A player's strap hangs the banjo from this fitting, and it must not come off while playing. It mounts on a maple rim of 139.7 mm outside radius and 15 mm wall, at an 8 mm radial hole that can be reached from inside. The strap's end is leather up to 4 mm thick with a 15 mm hole, and it may be fitted before the part is.

Design for a 150 N snatch in any direction across the hole's axis. The neck's side stands 19 mm from that axis. On the head side, a ring reaching 7.2 mm out from the rim can come within 13 mm of it. Sweat and stage knocks are normal. Forty a year.

Since the strap may go on first, it can be trapped for good: the 15 mm hole passes a 14 mm base but not a head that is 23 mm across at its underside. Between them is a neck 8 mm across and 4.5 mm long, enough for 4 mm leather. The price is that changing the strap means undoing a screw inside the pot.

A 7.9 mm spigot, 14 mm long, carries the side load into the wood, and an M5 thread in its end takes the screw. With 150 N at the outer end of the neck, 5.5 mm from the rim, the hollow spigot sees 825/40.6 = 20 MPa.

The head widens to 26 mm, with edges rounded 0.6 mm. Where the ring passes, its radius is still under 12 mm, so it clears by about 1 mm. Every surface is round, so it is turned from C360 brass bar, tapped and chromed.

The model, in CadQuery:

```python
"""Strap button. The strap's other end is tied round a hook at the tail."""

import cadquery as cq

PITCH = {4: 0.7, 5: 0.8, 6: 1}
RIM_WALL = 15
LUG_SCREW = 5
LUG_TAP = 11
LUG_DRILL = 13.5
SPIGOT_L = RIM_WALL - 1
SPIGOT_PLAY = 0.1
BUTTON_D = 26
BUTTON_ROOT_D = 23
BUTTON_H = 13
BUTTON_CROWN = 0.5
BUTTON_EDGE = 0.6
BUTTON_NECK_D, BUTTON_NECK, BUTTON_BASE_D, BUTTON_BASE, BUTTON_SPIGOT_D = 8, 4.5, 14, 1, 8  # the strap goes on over the base


def add_spigot(body, hole):
    spigot = cq.Workplane("XY").circle((hole - SPIGOT_PLAY) / 2).extrude(-SPIGOT_L)
    return (
        body.union(spigot)
        .faces("<Z").workplane(origin=(0, 0, 0)).hole(LUG_SCREW, LUG_TAP)
        .faces("<Z").workplane(origin=(0, 0, 0)).hole(LUG_SCREW - PITCH[LUG_SCREW], LUG_DRILL)
    )


root = BUTTON_BASE + BUTTON_NECK
button = (
    cq.Workplane("XZ")
    .polyline([(0, 0), (BUTTON_NECK_D / 2, 0), (BUTTON_NECK_D / 2, root), (BUTTON_ROOT_D / 2, root),
               (BUTTON_D / 2, BUTTON_H), (0, BUTTON_H + BUTTON_CROWN)])
    .close()
    .revolve(360, (0, 0), (0, 1))
    .edges("%CIRCLE").filter(lambda e: e.radius() > BUTTON_BASE_D / 2)
    .fillet(BUTTON_EDGE)
)
button = button.union(cq.Workplane("XY").circle(BUTTON_BASE_D / 2).extrude(BUTTON_BASE))
button = add_spigot(button, BUTTON_SPIGOT_D)

result = button
```
